A counter scale has a pillar standing on a round hub. A threaded post comes up through the hub into the pillar, and this part locks all three together once they have been lined up by hand.

Heights are from the hub's underside.
- Runs on the post's M8 × 1.25 stud, on the hub's axis. The stud is relieved at its foot, and its full thread starts 0.4 mm below the hub's underside.
- Bears upwards on the hub: Ø25 face, with a Ø12.2 recess 6.5 mm deep. Three slots, 6.5 mm wide, start 7.5 mm from the axis.
- The post's Ø12 shoulder lies 3.5 mm below the face. The post must still be free to turn a third of a turn upwards for lining up.
- The load rocks the pillar with 6 N·m about the rim of its foot, 12 mm from the axis.
- Tightened with a spanner from the side, within Ø25.
- Indoor use; 300 a year.

The rocking load pulls on the stud with 6,000 / 12 = 500 N, which M8 carries easily. The difficulty is height. A third of a turn is 0.42 mm, so only about 3 mm is left under the hub, and nearly all of that lies beside the stud's relief, where a nut finds no full thread.

I make the flange 3 mm thick, which leaves 0.5 mm, and add a Ø12 sleeve that goes 6 mm up into the recess. The thread is then 9 mm long, and its upper 6.4 mm, about five turns, grips the stud's full thread. That is still ample for 500 N. The sleeve has 0.1 mm of room all round and 0.5 mm at its end, so only the flange seats.

The flange is Ø19, and bears on the unbroken ring between recess and slots and on the hub between the slots. Two flats, 17 mm apart, suit a thin spanner.

It is turned from free-cutting steel and blackened, with the flats milled. On flats only 3 mm high, brass would soon bruise.

The model, in FreeCAD:

```python
"""Lock nut. z = 0 is its own underside, 3 mm below the hub's."""

import FreeCAD as App
import Part
from FreeCAD import Vector

NUT_D, NUT_T = 19, 3
NUT_FLATS = 17
SLEEVE_D = 12
SLEEVE_L = 6
PILLAR_M = 8


def barrel(d, h, chamfer):
    return [(0, 0), (d / 2 - chamfer, 0), (d / 2, chamfer), (d / 2, h - chamfer), (d / 2 - chamfer, h), (0, h)]


LOCK_NUT = [*barrel(NUT_D, NUT_T, 0.8)[:-1], (SLEEVE_D / 2, NUT_T), *barrel(SLEEVE_D, NUT_T + SLEEVE_L, 0.5)[3:]]


points = [Vector(x, 0, z) for x, z in LOCK_NUT]
profile = Part.Face(Part.makePolygon(points + points[:1]))
body = profile.revolve(Vector(0, 0, 0), Vector(0, 0, 1), 360)

bore = Part.makeCylinder(PILLAR_M / 2, NUT_T + SLEEVE_L + 2, Vector(0, 0, -1))
flats = Part.makeBox(NUT_FLATS, 2 * NUT_D, 2 * NUT_D, Vector(-NUT_FLATS / 2, -NUT_D, -NUT_D))

result = body.cut(bore).common(flats)
Part.show(result)
```
